On an automatic cart, a horizontal plate above each drive wheel takes the push of the wheel's suspension spring. Three legs hold that plate to the frame; this is the one behind the wheel. Measure from the middle of its foot.

- It stands on a 40 mm wide frame rail. Two M8 screws come up through the rail, 20 mm to either side across the cart.
- The plate's underside is 189 mm up, with two 9 mm holes above those screws.
- A side plate lies against a plane 40 mm outboard. It is held to the leg by two M6 screws on the centre line, 31 and 136 mm up.
- The wheel's tread comes within 38 mm of the centre line, toward the front of travel.
- The spring lifts the plate with up to 760 N; about 0.4 of that, 305 N, pulls on this leg.
- The leg must not twist on its foot when someone pushes the cart by its side.
- Yearly need: 120.

The pull is small: 305 N over two M8 screws is about 150 N each. What matters is that the leg stands square and accepts screws on three sides.

A length of 40 x 80 mm T-slot profile in 6063-T6 does this with a saw cut and four threads. Its two cores lie 40 mm apart, exactly over the rail's screws, and are tapped M8, 22 mm deep, at both ends. Two screws at each end keep the leg from turning; a 40 x 40 profile would have only one.

The 80 mm side lies across the cart, so the outer face meets the side plate's plane. The slot in that face takes nuts for the M6 screws at any height, with no drilling. The 40 mm side lies along the cart and leaves 18 mm to the tyre.

The cut length is 189 mm, and the ends must be square, since they set the plate's level.

CAD program (build123d, mm):

```python
"""Front drive leg. The cart's front is the end with its control box, which trails in travel."""

import math
from collections import namedtuple
from build123d import *

GAUGE_11 = 3.04
PLATE_6 = 6.35
PITCH = {3: 0.5, 4: 0.7, 5: 0.8, 6: 1, 8: 1.25, 10: 1.5, 12: 1.5}
CLEAR = {3: 3.4, 4: 4.5, 5: 5.5, 6: 6.6, 8: 9, 10: 11}
CELL, HALF = 40, 20
SLOT, LIP, SLOT_DEEP, SLOT_WIDE, SLOT_FLOOR = 8.2, 4.5, 12.2, 20, 13.2
CORE_HOLE, CORNER_VOID, SKIN, EDGE_R = 6.8, 6, 1.8, 3
CORE_THREAD, HEAD_BORE = 22, 14  # M8 in the core; room for a cap screw's head between the lips
CASTER_HIGH = 128
FRAME_X = 500
END_Y = 590
LONG_X = 275
PIVOT_RAIL_HALF = 390
FRAME_LOW = CASTER_HIGH + PLATE_6
FRAME_TOP = FRAME_LOW + CELL
AXLE_RAIL_TOP = FRAME_TOP - 2 * CELL
END_IN, END_OUT = END_Y - CELL, END_Y + CELL
POST_X = 440
POST_LONG = 536
INNER_X, UPRIGHT_LONG = 270, 158
DECK_IN = END_Y - GAUGE_11
GEAR_FACE = 36.5
GEAR_X = 351.5
FORK_GAP = 2 * GEAR_FACE
BLOCK_SCREWS = 44
LEG_X = FRAME_X - HALF
LEG_LONG = 189
PLATE_LOW = AXLE_RAIL_TOP + LEG_LONG
Y = Vector(0, 1, 0)
Z = Vector(0, 0, 1)
UP = (Align.CENTER, Align.CENTER, Align.MIN)
Bore = namedtuple("Bore", "at along d depth kind", defaults=["plain"])


def drill(bores):
    """Cuts these holes in the piece being built."""
    for b in bores:
        with Locations(Plane(origin=b.at, z_dir=b.along)):
            Cylinder(b.d / 2, b.depth, align=UP, mode=Mode.SUBTRACT)
            if b.kind == "sink":
                head = 2.24 * math.floor(b.d) / 2
                Cone(head, 0, head, align=UP, mode=Mode.SUBTRACT)
            if b.kind == "blind tap":
                core, deep = (b.d - PITCH[b.d]) / 2, b.depth + 3 * PITCH[b.d]
                Cylinder(core, deep, align=UP, mode=Mode.SUBTRACT)
                with Locations((0, 0, deep)):
                    Cone(core, 0, 0.6 * core, align=UP, mode=Mode.SUBTRACT)


def grid(wide, deep=0, centre=(0, 0)):
    """The corners of a rectangle, or the ends of a line."""
    return sorted({(centre[0] + i * wide / 2, centre[1] + j * deep / 2) for i in (-1, 1) for j in (-1, 1)})


def holes(points, d):
    """Round holes in the sketch being drawn."""
    with Locations(*points):
        Circle(d / 2, mode=Mode.SUBTRACT)


def cores(cells):
    return [(k - (cells - 1) / 2) * CELL for k in range(cells)]


def profile_section(cells):
    floor, flank = HALF - SLOT_DEEP, (SLOT_WIDE - SLOT_FLOOR) / 2
    slot = [(SLOT / 2, HALF + 1), (SLOT / 2, HALF - LIP), (SLOT_WIDE / 2, HALF - LIP), (SLOT_WIDE / 2, floor + flank), (SLOT_FLOOR / 2, floor)]
    faces = [Location((x, 0), turn) for x in cores(cells) for turn in (0, 180)] + [Location((cores(cells)[0], 0), 90), Location((cores(cells)[-1], 0), -90)]
    with BuildSketch() as section:
        RectangleRounded(cells * CELL, CELL, EDGE_R)
        with Locations(*faces):
            Polygon(*[(-x, y) for x, y in slot], *slot[::-1], align=None, mode=Mode.SUBTRACT)
        holes([(x, 0) for x in cores(cells)], CORE_HOLE)
        with GridLocations(cells * CELL - 2 * SKIN - CORNER_VOID, CELL - 2 * SKIN - CORNER_VOID, 2, 2):
            RectangleRounded(CORNER_VOID, CORNER_VOID, 2, mode=Mode.SUBTRACT)
        if cells == 2:  # the void between the two cores
            quarter = [(SLOT_DEEP, SLOT_FLOOR / 2), (floor, SLOT_FLOOR / 2 + SLOT_DEEP - floor), (floor, HALF - SKIN)]
            half = quarter + [(-x, y) for x, y in quarter[::-1]]
            Polygon(*half, *[(-x, -y) for x, y in half], align=None, mode=Mode.SUBTRACT)
    return section.sketch


def tapped_ends(cells, long, ends=(0, 1)):
    return [Bore((x, 0, end * long), Z * (1 - 2 * end), 8, CORE_THREAD, "core tap") for end in ends for x in cores(cells)]


def bolt_holes(stations, cells=1):
    """For M8 cap screws that pass across a profile toward +y, their heads on the slot's floor."""
    return [Bore((x, -HALF, z), Y, d, deep) for z in stations for x in cores(cells) for d, deep in ((CLEAR[8], CELL), (HEAD_BORE, 7))]


Cut = namedtuple("Cut", "cells long bores")
CUTS = {
    "End rail": Cut(2, 2 * FRAME_X, tapped_ends(2, 2 * FRAME_X) + bolt_holes((FRAME_X - INNER_X, FRAME_X + INNER_X), 2)
                    + [b for b in bolt_holes((FRAME_X - POST_X, FRAME_X + POST_X), 2) if b.at[0] < 0]),
    "Long rail": Cut(2, 2 * END_IN, []),
    "Front axle rail": Cut(1, 2 * FRAME_X, bolt_holes([FRAME_X + s * x for s in (-1, 1) for x in (LEG_X, LEG_X - CELL)])),
    "Rear axle rail": Cut(1, 2 * FRAME_X, bolt_holes([FRAME_X + s * LEG_X for s in (-1, 1)])),
    "Pivot rail": Cut(1, 2 * PIVOT_RAIL_HALF, bolt_holes([PIVOT_RAIL_HALF + s * GEAR_X + x for s in (-1, 1) for x, _ in grid(BLOCK_SCREWS)])),
    "Fork tie": Cut(2, FORK_GAP, tapped_ends(2, FORK_GAP)),
    "Box rail": Cut(1, 2 * (LONG_X - HALF), []),
    "Post": Cut(1, POST_LONG, tapped_ends(1, POST_LONG, ends=[0]) + bolt_holes([POST_LONG - HALF])),
    "Deck rail": Cut(1, 2 * (POST_X - HALF), tapped_ends(1, 2 * (POST_X - HALF))),
    "Deck tie": Cut(1, 2 * DECK_IN, tapped_ends(1, 2 * DECK_IN)),
    "Upright": Cut(2, UPRIGHT_LONG, tapped_ends(2, UPRIGHT_LONG)),
    "Inner rail": Cut(1, 2 * END_OUT, bolt_holes([END_OUT + s * END_Y + y for s in (-1, 1) for y in cores(2)])),
    "Front drive leg": Cut(2, LEG_LONG, tapped_ends(2, LEG_LONG)),
    "Rear drive leg": Cut(1, LEG_LONG, tapped_ends(1, LEG_LONG)),
    "Inner drive leg": Cut(1, PLATE_LOW - FRAME_TOP, tapped_ends(1, PLATE_LOW - FRAME_TOP)),
}
name = "Front drive leg"

with BuildPart() as bar:
    extrude(profile_section(CUTS[name].cells), CUTS[name].long, dir=Z)
    drill(CUTS[name].bores)

result = bar.part
```
